Design the moving arm of a bore gauge. The pivot is the origin, x runs along the arm, and z = 0 is its rear face. It swings 3.5° toward +y.

- Pivot bush, 12.035 mm outside; 20 mm thrust washers bear at z = 0 and z = 3.
- Contact pin at x = 200, z = -0.65, pointing to -y: shoulder at y = -9, shank 1.22 × 1.8 mm. It takes 4 N.
- The other arm's neck comes to y = -6.9 in the pin's plane. The last 12 mm must enter a 10 mm bore centred on y = -7, z = -0.65.
- Anvil post at (100.5, -8), shank 3.02 mm.
- Spring post at (52.8, 19.5), 2 mm foot with a 3.1 mm countersunk head behind; pull 7.2 N.
- M2 stop screws at (37.74, -0.36) and (90, -2.8).
- An 8 mm collar on the other arm travels on a 68 mm radius, from 3.1° upward with this arm at rest.

Oily workshop; 2,000 a year.

Everything but the pin lies in one flat layer, so this is a plate part: 3 mm tempered 42CrMo4, laser-cut, which needs no die at 2,000 a year. The neck is then bent down 15° to bring the pin into its plane, and the fits are drilled and reamed in a jig. Satin chrome keeps rust off; the pin's seat is left unplated, as solder does not wet chrome.

The arm is 22 mm deep at the pivot and tapers to a neck 1.8 mm wide, from y = -9.0 to -7.2. At rest that lies 0.3 mm off the other neck; with the other arm at its lowest, the two meet after about 0.1° of swing. At 4 N its root sees about 15 MPa.

A finger 5.5 mm wide carries the spring post. A 9.5 mm notch lets the collar pass with about 0.4 mm at its sides and, as the necks meet first, 1.8 mm at its floor. It leaves 8.75 mm of depth, where 4 × 132 N mm gives 14 MPa. Three round holes save weight.

The pin's seat is 1.3 mm, which leaves 0.08 mm for solder and 0.85 mm of wall on each side.

The model, in CadQuery:

```python
"""Sensing arm."""

from math import atan2, cos, degrees, hypot, radians, sin, tan
import cadquery as cq

M2 = 2
M2_HEAD = 3.8
RIVET_HOLE = 2.1
RIVET_HEAD = 3.1
HUB_R, HEAD_T = 11, 2.5
BUSH_D = 12
HEAD_GAP = 0.3
WAVE_H = 0.8
WASHER_T = 0.5
ARM_T, ARM_L, ARM_END = 3, 200, 1.8                     # thickness, pivot to contact pin, metal beyond the pin
UPPER_EDGE = [(0, HUB_R), (120, 3), (154.5, -1.7)]
LOWER_EDGE = [(154.5, -8.5), (120, -HUB_R), (0, -HUB_R)]
TAPER_X, NECK_X, TIP_UPPER, TIP_LOWER = 184, 192.5, -2.5, -9.4
SENSING_NECK_Y = -8.1
NECK_W = 1.8
PIN_SEAT = 1.3
CRANK_X, CRANK_R, TIP_R = 192, 6, 0.5
LIGHTENING = [(28, -0.5, 11), (55, -2, 8.5), (82.5, -2.7, 5.5)]     # x, y, diameter
FINGER_W, FINGER_POST = 5.5, (52.8, 19.5)
NOTCH_W = 9.5
NOTCH_Y = 2.5
BAR_W = 4.8
LOW_ANGLE = 6
SLOT_R = 68
DIAL_X = 100.5
OPEN_STOP_X = 37.5
SHUT_STOP = (90, -2.8)
ANVIL_Y = -8
ANVIL_SEAT = 3


def turned(point, angle):
    a = radians(angle)
    return point[0] * cos(a) - point[1] * sin(a), point[0] * sin(a) + point[1] * cos(a)


def polar(radius, angle):
    return turned((radius, 0), angle)


PRESET_Z = HEAD_T + HEAD_GAP
PRESET_TOP = PRESET_Z + ARM_T
SENSING_Z = PRESET_TOP + WAVE_H + WASHER_T
CRANK = (SENSING_Z - PRESET_Z) / 2                      # brings both contact pins into one plane
CRANK_ANGLE = degrees(atan2(CRANK, ARM_L - CRANK_X))
CRANK_L = hypot(CRANK, ARM_L - CRANK_X) + ARM_END
OPEN_STOP = turned((OPEN_STOP_X, BAR_W - HUB_R + M2_HEAD / 2), LOW_ANGLE)       # the screw's head rests against the gauge's frame
ANVIL = (DIAL_X, ANVIL_Y)


def corners(plan, *places):
    """The upright edges of a plan that lie nearest to these places."""
    upright = plan.edges("|Z")
    return plan.newObject(
        [upright.edges(cq.selectors.NearestToPointSelector((*place, 0))).val() for place in places]
    )


def sensing_plan(end):
    """The outline of the arm, as a block 2 * ARM_T above and below the origin."""
    upper, lower = SENSING_NECK_Y + NECK_W / 2, SENSING_NECK_Y - NECK_W / 2
    x, y = FINGER_POST
    base = (0, 0, -2 * ARM_T)
    height = 4 * ARM_T
    bends = cq.selectors.BoxSelector(
        (UPPER_EDGE[1][0] - 1, -2 * HUB_R, -1), (UPPER_EDGE[2][0] + 1, 2 * HUB_R, 1)
    )
    outline = (
        cq.Sketch()
        .polygon([*UPPER_EDGE, (TAPER_X, TIP_UPPER), (NECK_X, upper), (end, upper),
                  (end, lower), (NECK_X + 2, lower), (NECK_X - 2, TIP_LOWER), *LOWER_EDGE, UPPER_EDGE[0]])
        .vertices(bends)
        .fillet(100)
    )
    hub = (
        cq.Workplane("XY", origin=base)
        .moveTo(0, -HUB_R)
        .threePointArc((-HUB_R, 0), (0, HUB_R))
        .close()
        .extrude(height)
    )
    finger = (
        cq.Workplane("XY", origin=base)
        .center(x, y / 2)
        .slot2D(y + FINGER_W, FINGER_W, 90)
        .extrude(height)
    )
    plan = (
        cq.Workplane("XY", origin=base)
        .placeSketch(outline)
        .extrude(height)
        .union(hub)
        .union(finger)
    )
    plan = corners(plan, (x - FINGER_W, y / 2), (x + FINGER_W, y / 2)).fillet(1.5)

    notch = (
        cq.Workplane("XY", origin=base)
        .center(SLOT_R, NOTCH_Y + NOTCH_W / 2)
        .slot2D(2 * NOTCH_W, NOTCH_W, 90)
        .extrude(height)
    )
    plan = plan.cut(notch)                              # clears the 8 mm collar
    for x, y, d in LIGHTENING:
        plan = plan.cut(cq.Workplane("XY", origin=base).center(x, y).circle(d / 2).extrude(height))
    return plan


def cranked_arm(plan, side, bush_d):
    """An arm with its neck bent up (side 1) or down (-1), and the seats of bush and contact pin."""
    x, z = polar(CRANK_L, side * CRANK_ANGLE)
    bend = (CRANK_R + ARM_T / 2) * tan(radians(CRANK_ANGLE / 2))        # from the corner to the ends of its arc
    bend_x, bend_z = polar(bend, side * CRANK_ANGLE)
    path = (
        cq.Workplane("XZ")
        .moveTo(-2 * HUB_R, ARM_T / 2)
        .lineTo(CRANK_X - bend, ARM_T / 2)
        .tangentArcPoint((CRANK_X + bend_x, ARM_T / 2 + bend_z), relative=False)
        .lineTo(CRANK_X + x, ARM_T / 2 + z)
    )
    pin_seat = (
        cq.Workplane("XZ", origin=(ARM_L, 0, ARM_T / 2 + side * CRANK))
        .circle(PIN_SEAT / 2)
        .extrude(2 * HUB_R, both=True)
    )
    return (
        cq.Workplane("YZ", origin=(-2 * HUB_R, 0, ARM_T / 2))
        .rect(6 * HUB_R, ARM_T)
        .sweep(path)
        .intersect(plan(ARM_L + CRANK_L))
        .faces(">X").edges("not |Y").fillet(TIP_R)
        .copyWorkplane(cq.Workplane("XY", origin=(0, 0, ARM_T)))
        .pushPoints([(0, 0)]).hole(bush_d)
        .cut(pin_seat)
    )


arm = (
    cranked_arm(sensing_plan, -1, BUSH_D)
    .copyWorkplane(cq.Workplane("XY", origin=(0, 0, ARM_T)))
    .pushPoints([OPEN_STOP, SHUT_STOP]).hole(M2)
    .pushPoints([ANVIL]).hole(ANVIL_SEAT)
    .copyWorkplane(cq.Workplane("YX", origin=(*FINGER_POST, 0)))
    .pushPoints([(0, 0)]).cskHole(RIVET_HOLE, RIVET_HEAD, 90)
)

result = arm
```
